Under the front edge of a bench's padded seat, this member carries the seat board between the pads on which the lid rests. The lid's frame is 1,112 mm long. From mid-length, the pads lie beneath at ±160 and ±504.5 mm; four cross members meet the rear edge at ±160 and ±521 mm, each with two 8 mm dowels 22 mm apart at mid-thickness. A 9 mm board is glued on top, and the seat's cover is stapled to the underside. One person of 980 N may sit right over it, anywhere between two pads. It is used indoors, and 20,000 a year are wanted.

The longest span is 504.5 − 160 = 344.5 mm between pads. A 980 N sitter spread over it gives 980 x 344.5 / 8 = 42 N m. Planed pine laid flat, 45 x 18 mm, has a section modulus of 2,430 mm³, so it bends at 17 MPa on its own; the glued board only helps. Laying it flat keeps the lid thin, and the 45 mm width gives the staples and the board's glue a good face. The rail is cross-cut to 1,112 mm and bored in its rear edge with eight holes, 8.1 mm wide and 16 mm deep. They sit at mid-thickness with 5 mm of wood above and below. The two inner pairs sit over pads, so they don't weaken the middle of a span. The long edges are eased by 1.5 mm so that the cover isn't pulled over a sharp corner.

The part in CadQuery (millimetres):

```python
"""Lid front rail."""

import cadquery as cq

LID_L = 1140
COVER, WADDING = 1, 3  # thicknesses
RAIL_W, LID_END_W, LID_RAIL_T = 45, 70, 18
ARRIS = 1.5  # the rails' eased edges
SKIRT = 10
LID_FRAME_L = LID_L - 2 * (COVER + WADDING + SKIRT)
CROSS_X = (-160, 160)  # cross rails
LID_END_X = (LID_FRAME_L - LID_END_W) / 2
DOWEL_HOLE = 8.1
DOWEL_DEEP = 16
PAIR = (-11, 11)  # two dowels to a joint

LID_BORES = [(x + d, 0) for x in (-LID_END_X, *CROSS_X, LID_END_X) for d in PAIR]

bores = (
    cq.Workplane("XZ", origin=(0, RAIL_W / 2, 0))
    .pushPoints(LID_BORES)
    .circle(DOWEL_HOLE / 2)
    .extrude(DOWEL_DEEP)
)

result = (
    cq.Workplane("XY")
    .box(LID_FRAME_L, RAIL_W, LID_RAIL_T)
    .edges("|X")
    .fillet(ARRIS)
    .cut(bores)
)
```
